A wire saw winds its diamond wire back and forth between reels. Each stands upright and is driven directly by a motor of 3,000 rpm.

- It holds 11 km of 0.25 mm wire, wound at up to 40 N. Even from the bare barrel, the wire must reach 1,500 m/min.
- Datum: the turntable's flat face, 230 mm across. A 139.9 mm pilot rises from it into the reel.
- The wire is laid over 250 mm, centred 140 mm above datum.
- A cap with a 139.9 mm plug closes the top. Cap and nut take 47 mm below the clamping bar's end, which is 340 mm above datum.
- A fixed shield stands 179 mm from the axis.
- The clamp presses with 3.4 kN or more, and friction drives the reel.
- The wire brings some coolant with it.
- Reels are changed through a door 400 mm wide.
- 80 a year.

Speed sets the smallest barrel: 1,500 / (3.14 x 3,000) = 0.159 m. Wire pressure asks for more. Twenty layers at 40 N can squeeze a 180 mm barrel with up to 20 x 40 / (0.25 x 90) = 36 MPa, which gives about 180 MPa at the 140 mm bore. A 159 mm barrel would see over 350 MPa there, more than normalised C45 bears. So the barrel is 180 mm with a 20 mm wall, and runs the wire at 1,696 m/min.

11 km fill it to 190 mm. The flanges are 230 mm across, 20 mm above the full pack, and 15 mm thick, which puts the 250 mm of winding where the wire is laid. The reel is 280 mm high.

Flanges, barrel and bore are turned in one chucking, so they run true together; then the reel is zinc plated and balanced. Both ends of the bore have a 1.5 mm chamfer to lead in pilot and plug.

CAD program (OpenSCAD, mm):

```openscad
// Reel.

$fn = 240;

REEL_WIDTH = 250;
REEL_FLANGE = 15;
REEL_D = 230;
BARREL_D = 180;
REEL_L = REEL_WIDTH + 2 * REEL_FLANGE;
REEL_BORE = 140;
CHAMFER = 1;
LEAD_IN = 1.5;

// Section of the lower end as [radius, z], from the bore out to the barrel
end = [
    [REEL_BORE / 2, LEAD_IN],
    [REEL_BORE / 2 + LEAD_IN, 0],
    [REEL_D / 2 - CHAMFER, 0],
    [REEL_D / 2, CHAMFER],
    [REEL_D / 2, REEL_FLANGE],
    [BARREL_D / 2, REEL_FLANGE]
];

rotate_extrude()
    polygon(concat(
        end,
        [for (i = [len(end) - 1 : -1 : 0]) [end[i][0], REEL_L - end[i][1]]]
    ));
```
